Design the thigh of a 700 g table robot. It hangs on the hip servo's output and carries the knee servo. One design should suit both legs.

Origin: the knee axis, which runs across the robot; x is the distance from the robot's middle plane.
- Hip: parallel axis 36 mm below. The spline is 4.8 mm with 21 teeth, from x 27.3 to 31.5. There is no second bearing; a screw with a 6 mm head goes in the spline's end. The standard cap, 13 x 4.4 mm with two 1.7 mm screws, closes from below.
- Knee servo: ears at x 45, case 22.8 x 12.2 mm reaching inward to x 29, long end toward the hip. That ear's hole is 19.2 mm from the knee axis; the short end's ear is cut off.
- Knee link: turns beside the thigh, with its face at x 24.7, on a 1.7 mm screw in line with the knee. Its crossbar swings past the servo's short end, 10.7 mm from the knee axis.
- Motion: hip 180 degrees, knee 120.
- Load: 3.5 N standing at x 41; 0.22 N m at stall.
- 60 a year.

The servo and the knee link leave a slot from x 24.7 to 29, so the main plate is 4 mm thick and clears the link by 0.3 mm. It takes the knee's pivot screw. A 4.8 mm post under the servo's long end takes the ear screw and stands out as far as the ears.

Below the post, a block 4.4 mm thick and 13 mm wide runs down to the half bore for the hip spline. At stall its full section sees 220 / 124 = 1.8 MPa. A sloped gusset joins block and post, since the standing load sits 11 mm outboard of the clamp. With no second bearing, the screw in the spline's end has to keep the leg on, so its head gets a shallow 6.4 mm recess.

Front and back are alike, which lets one piece serve both legs.

The clamp is always under load, so I choose PETG over PLA. It prints on the servo plate, with support under the clamp block, which starts 2.5 mm above the bed. The seat is broached.

The model, in CadQuery:

```python
"""Thigh."""

import cadquery as cq

POCKET = 0.2  # round a servo case
SCREW_D, SMALL = 2, 1.7  # thread-forming screws, which lock themselves; each enters two diameters or more
PILOT_D = {SCREW_D: 1.65, SMALL: 1.45}
WAFER_HEAD = (6, 1.2)
LEAD_IN = 0.3
END_PLAY = 0.2  # under the head of a pivot screw
PILOT_EXTRA = 0.8  # past a screw's tip
SERVO_L, SERVO_W = 22.8, 12.2
SERVO_SHORT = 6.1
SERVO_LONG = SERVO_L - SERVO_SHORT
SERVO_DOWN = 16
EAR_T = 2.5
EAR_HOLE = 2.5
SPLINE_D, SPLINE_TOP, SPLINE_TEETH, TOOTH_DEPTH = 4.8, 15, 21, 0.25
HALF_SERVO = SERVO_W / 2
POST_T = 4.8
LONG_POST = (SERVO_LONG + POCKET, SERVO_LONG + POCKET + POST_T)
CLAMP = (11, 15.4)  # where a link lies along the output
CAP_L, CAP_H, CAP_GAP, CAP_SCREW_AT = 13, 5.4, 0.2, 4.1
RIDGES = 6  # those within 45 degrees of the crown, so that the halves close straight
KNEE_X = 45
THIGH_LENGTH = 36
PELVIS_HALF = 16.5
LEG_PLATE = (25, KNEE_X - SERVO_DOWN)
KNEE_INNER = 22.3
KNEE_RECESS = 0.4
THIGH_GUSSET = (3, 5)

HIP_CLAMP = (PELVIS_HALF + CLAMP[0], PELVIS_HALF + CLAMP[1])
CLAMP_T = CLAMP[1] - CLAMP[0]
CLAMP_BOTTOM = -THIGH_LENGTH + CAP_GAP


def pilot_hole(face, d, length, grip):
    """A screw's pilot with its lead-in, at each point on the stack."""
    return face.cskHole(PILOT_D[d], PILOT_D[d] + 2 * LEAD_IN, 90, depth=length - grip + PILOT_EXTRA)


# Plate under a leg servo, the post for its long ear, and the gusset below them
thigh = (
    cq.Workplane("XZ")
    .polyline([
        (LEG_PLATE[0], HALF_SERVO),
        (LEG_PLATE[1], HALF_SERVO),
        (LEG_PLATE[1], -LONG_POST[0]),
        (KNEE_X - LEAD_IN, -LONG_POST[0]),
        (KNEE_X, -LONG_POST[0] - LEAD_IN),
        (KNEE_X, -LONG_POST[1]),
        (HIP_CLAMP[1] + THIGH_GUSSET[0], -LONG_POST[1]),
        (HIP_CLAMP[1], -LONG_POST[1] - THIGH_GUSSET[1]),
        (HIP_CLAMP[0], -LONG_POST[1] - THIGH_GUSSET[1]),
        (LEG_PLATE[0], -LONG_POST[1]),
    ])
    .close()
    .extrude(HALF_SERVO, both=True)
)

# Link down to the hip servo's output
link = (
    cq.Workplane("XY", origin=(sum(HIP_CLAMP) / 2, 0, CLAMP_BOTTOM))
    .rect(CLAMP_T, CAP_L)
    .extrude(-LONG_POST[1] + 2 - CLAMP_BOTTOM)
)
thigh = thigh.union(link)

# Pilots for the cap, the servo's long ear and the knee idler
thigh = pilot_hole(
    thigh.faces("<Z").workplane(origin=(sum(HIP_CLAMP) / 2, 0, 0))
    .pushPoints([(0, CAP_SCREW_AT), (0, -CAP_SCREW_AT)]),
    SMALL, 10, CAP_H + CAP_GAP,
)
thigh = pilot_hole(
    thigh.faces(">X").workplane(origin=(0, 0, -SERVO_LONG - EAR_HOLE)).pushPoints([(0, 0)]),
    SCREW_D, 8, EAR_T,
)
thigh = pilot_hole(
    thigh.faces("<X").workplane(origin=(0, 0, 0)).pushPoints([(0, 0)]),
    SMALL, 6, LEG_PLATE[0] - KNEE_INNER - KNEE_RECESS + END_PLAY,
)

# Half a ridged bore for the MG90S's 21-tooth spline
pitch = 360 / SPLINE_TEETH
spline = (
    cq.Workplane("YZ", origin=(HIP_CLAMP[0], 0, -THIGH_LENGTH))
    .circle(SPLINE_D / 2)
    .extrude(CLAMP_T)
    .polarArray(SPLINE_D / 2, 90 - pitch * (RIDGES - 1) / 2, pitch * (RIDGES - 1), RIDGES)
    .polygon(4, 2 * TOOTH_DEPTH)
    .cutBlind(CLAMP_T)
)
lead_in = cq.Workplane(obj=cq.Solid.makeCone(
    SPLINE_D / 2 + LEAD_IN, SPLINE_D / 2, LEAD_IN,
    pnt=cq.Vector(HIP_CLAMP[0], 0, -THIGH_LENGTH), dir=cq.Vector(1, 0, 0),
))
horn_screw_recess = (
    cq.Workplane("YZ", origin=(HIP_CLAMP[1], 0, -THIGH_LENGTH))
    .circle(WAFER_HEAD[0] / 2 + POCKET)
    .extrude(-(CLAMP[1] - SPLINE_TOP + END_PLAY / 2))
)
thigh = thigh.cut(spline).cut(lead_in).cut(horn_screw_recess)

result = thigh
```
